Design the C13 socket module of a power strip; twelve butt in a row at 30 mm pitch. Datum: socket centre, on the face.

Plug: groove 30 x 22 mm round a boss 23 x 15.8 mm, 18 mm deep, bevelled on the earth side. Pins 2 x 4 mm at (±7, 2), earth (0, -2).

Housing: mouth 37 mm, groove 41 mm wide from 1.2 to 4 mm deep. Your ends lie at y = -14.2 and 15.8. Neighbours lap with tongues 36 x 1.2 x 1.5 mm, which lie 2.8 to 4 mm deep and point to +y.

From behind come three spring contacts, 5.4 x 5.5 mm and 16.5 mm high, on 4 x 1.5 mm buses. Each has a 0.65 mm tongue under your back, with a rivet head 2.1 mm across and 0.7 mm high, 6.2 mm from the pin's centre: at (±7, -4.2) and, for the earth, (0, 4.2). A 2 mm cover closes them in; it has 1.1 mm pads and 3.1 mm holes at ±12.

Hand push 150 N, pull 50 N; pins push the cover with 60 N. V0, 240,000 a year.

At this volume, surround, groove and boss are worth one injection moulding in PC V0, with 0.5° draft and no undercuts. The face side forms the groove and slots, the back side the pockets.

Flanges 40.2 mm wide and 2.5 mm thick pass the hand's push to the housing. The groove's outer wall is 1.2 mm and its floor 2 mm.

Each contact has a pocket of 5.9 x 7 mm, with 1.1 mm of plastic between pockets. A 1.5 mm skin closes the pocket at the face, with a 2.6 x 5 mm slot for the pin. The contact's tongue bears on the back when a plug is pulled, and recesses in the back clear the rivet heads.

Fences 1.1 mm thick separate the buses. They are 3.25 mm high, the sum of tongue, bus and pad, so the cover closes without slack. Two 3 mm posts pass through the cover and are heat-staked to 5 mm heads, which saves screws. A tongue and a rebate lap the neighbours.

The model, in FreeCAD:

```python
"""Outlet. Surround, groove and boss are one moulding; the contacts go in from the back.
The origin is the module's middle, on the face; the socket's centre lies at y = -0.8."""

import math

import FreeCAD as App
import Part
from FreeCAD import Vector

EDGE_R = 0.4
PITCH = 30
FACE_W, FACE_STEP, FACE_R, SEAM = 34.4, 1.5, 0.8, 1.2
PLAY = 0.25
DRAFT = 0.5
FLANGE_W = 40.2
DECK = 4
PLATE = 2
SKIN = 1.5
RIB = 1
LAP, LAP_W, LAP_T, LAP_PLAY = 1.5, 36, 1.2, 0.1
BOSS_W, BOSS_L, BOSS_H, BOSS_BEVEL, BOSS_R = 23, 15.8, 18, 5.5, 4.5
GROOVE_W, GROOVE_L, GROOVE_BEVEL, GROOVE_R = 30, 22, 6, 6
POLE_X, POLE_Y, PIN_SLOT = 7, 2, (2.6, 5)
POLES = {"line": (-POLE_X, POLE_Y), "earth": (0, -POLE_Y), "neutral": (POLE_X, POLE_Y)}
SOCKET_Y = -0.8
SHROUD, FENCE_T, SIDE_FENCE_L, BACK = 1.2, 1.1, 8, BOSS_H + PLATE
POCKET_L, POCKET_R, CORE_L, CORE_D, CORE_X = 7, 0.4, 24.8, 3.2, 5.7
POST_X, POST_D, POST_TAIL, POST_HEAD = 12, 3, 3, (5, 1)
COVER_L = 20
PAD_H = 1.1
STRIP = 0.65
RIVET_Y = 6.2
BUS_T = 1.5
FENCE_H = STRIP + BUS_T + PAD_H
UP, DOWN = Vector(0, 0, 1), Vector(0, 0, -1)


def block(width, length, height, x, y, z):
    """A box centred on x and y, standing on z."""
    return Part.makeBox(width, length, height, Vector(x - width / 2, y - length / 2, z))


def rounded(width, length, radius, at=(0, 0)):
    """The corners of a rectangle, anticlockwise, each as x, y and radius."""
    x, y = at
    return [
        (x + i * width / 2, y + j * length / 2, radius)
        for i, j in ((-1, -1), (1, -1), (1, 1), (-1, 1))
    ]


def outline(corners, z, grow=0):
    """A closed wire at height z round the corners, offset outwards by grow."""
    points = [Vector(x, y, z) for x, y, _ in corners]
    starts, ends, arcs = [], [], []
    for i, point in enumerate(points):
        radius = corners[i][2]
        n1 = (point - points[i - 1]).normalize().cross(UP)
        n2 = (points[(i + 1) % len(points)] - point).normalize().cross(UP)
        mitre = (n1 + n2) * (1 / (1 + n1.dot(n2)))
        r = radius + grow if radius else 0
        centre = point + mitre * (grow - r)
        starts.append(centre + n1 * r)
        ends.append(centre + n2 * r)
        middle = centre + (n1 + n2).normalize() * r
        arcs.append(Part.Arc(starts[i], middle, ends[i]).toShape() if r else None)
    edges = []
    for i, arc in enumerate(arcs):
        if arc:
            edges.append(arc)
        edges.append(Part.LineSegment(ends[i], starts[(i + 1) % len(starts)]).toShape())
    return Part.Wire(edges)


def narrowing(height):
    return abs(height) * math.tan(math.radians(DRAFT))


def drafted(corners, z, height, grow=0):
    """A prism from z, up or down, that narrows by the draft."""
    return Part.makeLoft(
        [outline(corners, z, grow), outline(corners, z + height, grow - narrowing(height))],
        True,
        True,
    )


def rebates(length, last=False):
    """Under a module's near end, for its neighbour's tongue; the last module has one at each end."""
    y = (length - LAP) / 2
    return [
        block(LAP_W + 2 * PLAY, LAP, LAP_T + LAP_PLAY, 0, end, -DECK)
        for end in ([-y, y] if last else [-y])
    ]


def deck(length, face, last=False):
    """The top of a module: a face between the lips, on flanges that run in the grooves. Modules butt, and every seam is lapped."""
    top = block(FLANGE_W, length, DECK - FACE_STEP, 0, 0, -DECK)
    if not last:
        top = top.fuse(block(LAP_W, LAP, LAP_T, 0, (length + LAP) / 2, -DECK))
    raised = Part.Face(outline(face, -FACE_STEP)).extrude(UP * FACE_STEP)
    raised = raised.makeChamfer(0.2, [e for e in raised.Edges if e.CenterOfMass.z > -0.1])
    return top.fuse(raised).cut(rebates(length, last))


def coupler_deck(length):
    return deck(length, rounded(FACE_W, length - 2 * SEAM, FACE_R))


def coupler(width, length, bevel, radius):
    """The outline of a C13 coupler, bevelled on the earth's side."""
    x, near, far = width / 2, SOCKET_Y - length / 2, SOCKET_Y + length / 2
    return [
        (x - bevel, near, 1),
        (x, near + bevel, 1),
        (x, far, radius),
        (-x, far, radius),
        (-x, near + bevel, 1),
        (bevel - x, near, 1),
    ]


staked = True

top = coupler_deck(PITCH)
groove, boss = coupler(GROOVE_W, GROOVE_L, GROOVE_BEVEL, GROOVE_R), coupler(BOSS_W, BOSS_L, BOSS_BEVEL, BOSS_R)

# cored at the corners
core = Part.Face(outline(rounded(GROOVE_W + SHROUD, CORE_L, RIB), -DECK))
outlet = top.cut(core.extrude(UP * (DECK - PLATE)))
outlet = (
    outlet.fuse(drafted(groove, -PLATE, PLATE - BACK, grow=SHROUD))
    .cut(drafted(groove, 0, -BOSS_H))
    .fuse(drafted(boss, -BOSS_H, BOSS_H))
    .removeSplitter()
)
outlet = outlet.makeFillet(EDGE_R, [e for e in outlet.Edges if abs(e.CenterOfMass.z + BOSS_H) < 0.1])

# a pocket for each contact, the rest cored
pockets = [
    rounded(POLE_X - FENCE_T, POCKET_L, POCKET_R, at=(x, SOCKET_Y + y)) for x, y in POLES.values()
]
pockets.append(rounded(POLE_X - FENCE_T, 2 * POLE_Y, 0.8, at=(0, SOCKET_Y + POCKET_L / 2 + RIB)))
outlet = outlet.cut([drafted(pocket, -BACK, BACK - SKIN) for pocket in pockets])
rivet_y = SOCKET_Y + POLE_Y - RIVET_Y
outlet = outlet.cut(
    [
        Part.makeCone(
            CORE_D / 2,
            CORE_D / 2 - narrowing(BACK - SKIN),
            BACK - SKIN,
            Vector(x, rivet_y, -BACK),
        )
        for x in (-CORE_X, CORE_X)
    ]
)

# clears the rivets' heads
outlet = outlet.cut(
    [Part.makeCylinder(CORE_D / 2, PAD_H, Vector(x, rivet_y, -BACK)) for x in (-POLE_X, POLE_X)]
)
outlet = outlet.cut([block(*PIN_SLOT, SKIN, x, SOCKET_Y + y, -SKIN) for x, y in POLES.values()])

# fences between and beside the buses
fences = [rounded(FENCE_T, COVER_L, 0, at=(x, SOCKET_Y)) for x in (-POLE_X / 2, POLE_X / 2)]
fences += [rounded(SHROUD, SIDE_FENCE_L, 0, at=(x, SOCKET_Y)) for x in (-POST_X, POST_X)]
outlet = outlet.fuse([drafted(fence, -BACK, -FENCE_H) for fence in fences])

# two posts are heat-staked over the cover
post_h = FENCE_H + PLATE + (0 if staked else POST_TAIL)
outlet = outlet.fuse(
    [
        Part.makeCone(
            POST_D / 2,
            POST_D / 2 - narrowing(post_h),
            post_h,
            Vector(x, SOCKET_Y, -BACK),
            DOWN,
        )
        for x in (-POST_X, POST_X)
    ]
)
if staked:
    outlet = outlet.fuse(
        [
            Part.makeCylinder(
                POST_HEAD[0] / 2,
                POST_HEAD[1],
                Vector(x, SOCKET_Y, -BACK - FENCE_H - PLATE),
                DOWN,
            )
            for x in (-POST_X, POST_X)
        ]
    )

result = outlet.removeSplitter()
Part.show(result)
```
